A blower wheel for hot exhaust gas needs nine equal blades, so 360 a year. They move the gas from the wheel's eye to its rim.

The blades stand between two flat discs of 360 diameter, whose facing sides are 32 apart. All radii count from the shaft's axis. The front disc has an eye of 107. A fixed inlet tube, 104 outside, reaches through it and ends 3 mm inside the space between the discs. It may sit up to 1.5 mm off centre, and must never touch a blade.

The wheel turns at 5600 rpm, which is 586 rad/s. The motor gives 2.2 kW and must not be overloaded when the duct's resistance falls. The gas is at about 80 °C and moist, with NOx and traces of acid and ammonia. The joints to both discs are permanent.

Backward-curved blades keep the power in check when the flow rises, so I lean them against the rotation.

Each is a single arc of 140 inside radius, centred 100 from the shaft. It meets the circumference at about 37° at the inner end and 34° at the tip. One constant radius means a strip of 32 × 179 can be laser-cut and rolled without a forming tool.

The inner end starts at radius 58.5. That clears the inlet tube by 6.5 mm, or 5 with the tube off centre. The tip ends at 178.7, just inside the discs' rim.

Thickness follows from spin. At the tip the blade's own mass loads it with 0.002 × 8000 × 586² × 0.177 × cos 34° = 0.8 N/mm². Held at both discs, it bends with 0.8 × 32² / 12 / (2² / 6) = 102 MPa. At 1 mm the stress would double, to about the yield of 316L. I take 2 mm. The same steel resists the moist gas and welds to the discs.

CAD program (FreeCAD, mm):

```python
"""Impeller blade. Curved backward; drawn about the centre of its arc."""

from math import acos, degrees
import FreeCAD as App
import Part
from FreeCAD import Vector

SCROLL_T = 2
IMPELLER_D = 360
IMPELLER_EYE = 107
BLADE_W = 32
BLADE_R = 140
BLADE_CENTRE = 100
BLADE_TIP, BLADE_HEEL = (degrees(acos((r ** 2 - BLADE_CENTRE ** 2 - BLADE_R ** 2) / (2 * BLADE_CENTRE * BLADE_R))) for r in (IMPELLER_D / 2 - 3, IMPELLER_EYE / 2 + 5))

profile = Part.Face(Part.makePolygon([
    Vector(BLADE_R, 0, 0),
    Vector(BLADE_R, 0, BLADE_W),
    Vector(BLADE_R + SCROLL_T, 0, BLADE_W),
    Vector(BLADE_R + SCROLL_T, 0, 0),
    Vector(BLADE_R, 0, 0),
]))
piece = profile.revolve(Vector(0, 0, 0), Vector(0, 0, 1), BLADE_HEEL - BLADE_TIP)
piece.rotate(Vector(0, 0, 0), Vector(0, 0, 1), BLADE_TIP)

result = piece
Part.show(result)
```
